- Purpose: take a robot wrist's drive from a bevel gear inside a fork out to a belt pulley on its cheek.
- All positions run outward from the bevel pair's apex.
- Bevel gear: 17 mm bore, 36 to 58 mm, keyed 5 × 5 × 16; a 4 mm shim pack follows it.
- Two bearings 17 × 35 × 10: at 62 to 72 and 98 to 108 mm. Shaft and bearings go in together from the outside; the bevel gear is pressed on afterwards from inside.
- Pulley: 17 mm bore, 108 to 128 mm, keyed 5 × 5 × 16, 38.2 mm pitch diameter, belt centred at 119.8 mm. It must come off for belt changes.
- 12 N m peak, up to about 810 rpm from its own axis.
- 20 a year.

The order of fitting sets the steps. A 21 mm collar from 72 to 98 mm parts the two bearings, so both inner rings have a shoulder. Inward of it the shaft stays at 17.01 mm to its end, and takes bearing and bevel gear as light press fits; the shims, bored 17.1 mm, slip on between them.

Outside the cheek it drops to 16.96 mm, so the pulley slides on over its key. The shaft ends 0.3 mm inside the pulley, and an M6 thread in its end lets a screw clamp the pulley against the bearing. Between that thread and the keyway's floor 2.5 mm of steel remain.

The belt pulls with 12 / 0.0191 = 630 N, 17 mm outside the bearing's middle. On a plain 17 mm section that bends with 22 MPa, before belt preload and the keyway's notch. I turn it from 42CrMo4, harden it and grind the seats.

The model, in CadQuery:

```python
"""A5 cross shaft."""

import cadquery as cq

FIT = 0.04                                # play of a spigot, taken off the shaft
TIGHT = 0.02                              # interference of a press fit that a shoulder or screw backs
POINT = 0.3             # height of a 118 degree drill point, in diameters
KEY_WIDTH, KEY_DEEP = 5, 3                # DIN 6885 for the 17 shaft: width, depth in the shaft
MITRE_FRONT = 36
BELT_WIDE = 16
PULLEY_LONG = 2.5 + BELT_WIDE + 1.5
FORK_OUT = 108
INNER_BEARING = 62
SEAT_17, PULLEY_END = 17 + TIGHT / 2, FORK_OUT + PULLEY_LONG - 0.3
EDGE = 0.4                                # chamfer of the outside corners

seat, collar, spigot = SEAT_17 / 2, 21 / 2, (17 - FIT) / 2
low, high = INNER_BEARING + 10, FORK_OUT - 10

# the pulley slides on over its key, and the end screw clamps it to the bearing
shaft = (
    cq.Workplane("XZ")
    .polyline([
        (0, MITRE_FRONT),
        (seat - EDGE, MITRE_FRONT),
        (seat, MITRE_FRONT + EDGE),
        (seat, low),
        (collar - EDGE, low),
        (collar, low + EDGE),
        (collar, high - EDGE),
        (collar - EDGE, high),
        (seat, high),
        (seat, FORK_OUT),
        (spigot, FORK_OUT),
        (spigot, PULLEY_END - EDGE),
        (spigot - EDGE, PULLEY_END),
        (0, PULLEY_END),
    ])
    .close()
    .revolve(360, (0, 0, 0), (0, 1, 0))
)

# keyways, for the mitre gear and the pulley
for z in (47, FORK_OUT + 10):
    keyway = (
        cq.Workplane(cq.Plane(origin=(17 / 2 - KEY_DEEP, 0, z), xDir=(0, 0, 1), normal=(1, 0, 0)))
        .slot2D(16, KEY_WIDTH - TIGHT)     # P9
        .extrude(KEY_DEEP + 1)
    )
    shaft = shaft.cut(keyway)

# M6 for the end screw
tap, pitch, deep = 6, 1, 18
core = (tap - pitch) / 2
floor = deep + 2.5 * pitch
tapped = (
    cq.Workplane("XZ", origin=(0, 0, PULLEY_END))
    .polyline([
        (0, 0.5),
        (tap / 2, 0.5),
        (tap / 2, -deep),
        (core, -deep),
        (core, -floor),
        (0, -floor - 2 * POINT * core),
    ])
    .close()
    .revolve(360, (0, 0, 0), (0, 1, 0))
)

result = shaft.cut(tapped)
```
